Design the wheel that turns the belt back at the end of a small linear slide.

The belt is a GT2, 6 mm wide and 1.38 mm thick, with its teeth facing this wheel. Its pitch line lies 1.0 mm outside the tooth tips. To keep the upper run level, the pitch line must leave the wheel 10.5 mm above the axle.

The wheel runs on two ball bearings, 5 × 16 × 5 mm, with a 1 mm shim, 8 mm across, between their inner rings. Together they are centred on the belt. An M5 screw clamps the inner rings.

A fixed plate stands 10 mm to one side of the belt's middle and a cover 10 mm to the other. The belt must touch neither. While the belt is being fitted, the rail's end comes within 12 mm of the axle.

Load is up to 128 N at about 300 rpm, dry, with no lubrication. 400 a year.

The level run fixes the barrel: 10.5 − 1.0 = 9.5 mm radius, so 19 mm across. The belt drives nothing here, so its tooth tips can ride on a smooth surface and no teeth need cutting. I turn the wheel from acetal rod, which runs dry and needs no mould.

Two flanges, 22 mm across, leave a 7.5 mm groove for the 6 mm belt. They stand 1.5 mm high, just over the belt's 1.38 mm thickness, and still pass the rail's end by 1 mm during fitting. The whole width is 12.7 mm, which leaves 3.65 mm to the plate and to the cover.

The wall under the belt is only 1.5 mm, but the bearings' outer rings back it over nearly the whole groove. Their seats are 15.92 mm for a press fit. A 1 mm rib between them matches the shim.

The part in build123d (millimetres):

```python
"""Idler pulley."""

from build123d import *

BEARING_D = 16
SHIM_T = 1
LEAD_IN = 0.3
SEAT_D = BEARING_D - 0.08  # press fit of a 625 bearing: 0.5% strain in acetal, still tight when warm
RIB_BORE = 14  # the rib between the outer rings
IDLER_D, IDLER_W, IDLER_BARREL_D, IDLER_FLANGE_T = 22, 12.7, 19, 2.6  # the flanges keep the belt off plate and cover


def bearing_shell(outside):
    """A shell for two 625 bearings against a middle rib; outside is its contour (r, z) from the middle to one face."""
    face = outside[-1][1]
    half = [*outside, (SEAT_D / 2 + LEAD_IN, face), (SEAT_D / 2, face - LEAD_IN), (SEAT_D / 2, SHIM_T / 2), (RIB_BORE / 2, SHIM_T / 2)]
    with BuildPart() as shell:
        with BuildSketch(Plane.XZ):
            Polygon(*half, *[(r, -z) for r, z in reversed(half)], align=None)
        revolve(axis=Axis.Z)
    return shell.part


inner = IDLER_W / 2 - IDLER_FLANGE_T

result = bearing_shell([(IDLER_BARREL_D / 2, inner), (IDLER_D / 2, inner), (IDLER_D / 2, IDLER_W / 2)])
```
